A gas spring passes through a slot in the robot's deck to lift the lid. Two flexible lips keep splashes out of that slot. Design the outboard one; the inboard lip covers everything at negative y.

Datum: the point where the spring's axis crosses the deck with the lid shut. x points forward, y outboard, in mm.

- The slot runs from x -55.5 to 57.5 and from y -9 to 9. A notch adds x 41.5 to 53.5, out to y 21.
- The spring's tube is 15 in diameter and leans 33° from the deck, along x. As the lid opens, the crossing moves up to 38 rearward and the 6 mm rod follows the tube.
- A 9 mm washer sits on the deck at x -70.5, y 22. The deck ends at y 35.

The lip must yield to the spring at every opening, from -10 to 35 °C, in rain and sun. Two a robot, 80 a year.

EPDM stays flexible in frost and stands sun and rain. A 1 mm sheet bends aside as the spring sweeps back. Contact adhesive holds it, and goes only where the lip lies on the deck: a self-adhesive back would stick to the spring. The other side's lip is the same piece turned over. Laser cutting gives the outline without a die.

The lip is 125 mm long and 26 wide. It overlaps the slot by 6 mm at each end and the notch by 5 mm outboard, which leaves a bonding strip all round. It also stays about 4 mm clear of the washer.

Its inner edge lies on the spring's axis, where it meets the other lip. Half of a 27.5 x 15 mm ellipse is cut there. A 15 mm tube at 33° cuts the deck in an ellipse 15 / sin 33° = 27.5 mm long, so with the lid shut the lip lies round the tube almost unbent. A plain 28 x 15 mm slot has half-round ends of 7.5 mm radius, which would leave gaps of up to 1.3 mm beside the tube, two in each lip, and splashes would get through them. The inboard lip needs the same half ellipse, 27.5 mm long and 7.5 mm deep; that is asked of its designer.

With the lid open, the opening stands clear of the thin rod and lets water in. The seal counts only with the lid shut.

The model, in CadQuery:

```python
"""Outer strut wiper. x counts from the robot's origin, so the brief's datum lies at x 140.5; y is the brief's, and z = 0 is the middle of the sheet."""

import math
import cadquery as cq

TOP_Z = 543
THIN_SHEET = 1.5  # deck, rear wall, cargo floor and its cover
DECK_TOP = TOP_Z + THIN_SHEET
BUFFER_H = 10.5
PANEL_Z, PANEL_T = DECK_TOP + BUFFER_H, 6
PANEL_TOP = PANEL_Z + PANEL_T
STRUT_TOP, STRUT_FOOT = (188, PANEL_TOP + 15), (1, 454)  # x, z of the balls
STRUT_SLOT = (85, 198)  # in the deck, from and to
WIPER_T = 1
STRUT_SHUT = math.dist(STRUT_TOP, STRUT_FOOT)
STRUT_WAY = ((STRUT_FOOT[0] - STRUT_TOP[0]) / STRUT_SHUT, 0, (STRUT_FOOT[1] - STRUT_TOP[1]) / STRUT_SHUT)
STRUT_CROSSING = STRUT_TOP[0] + (DECK_TOP + WIPER_T / 2 - STRUT_TOP[1]) * STRUT_WAY[0] / STRUT_WAY[2]
width = 26

start, end = STRUT_SLOT
tube = (
    cq.Workplane("XY")
    .center(STRUT_CROSSING, 0)
    .ellipse(27.5 / 2, 15 / 2)  # the leaning tube's section
    .extrude(WIPER_T / 2, both=True)
)
wiper = (
    cq.Workplane("XY")
    .center((start + end) / 2, width / 2)
    .box(end - start + 12, width, WIPER_T)
    .edges("|Z")
    .fillet(1)
    .cut(tube)
)

result = wiper
```
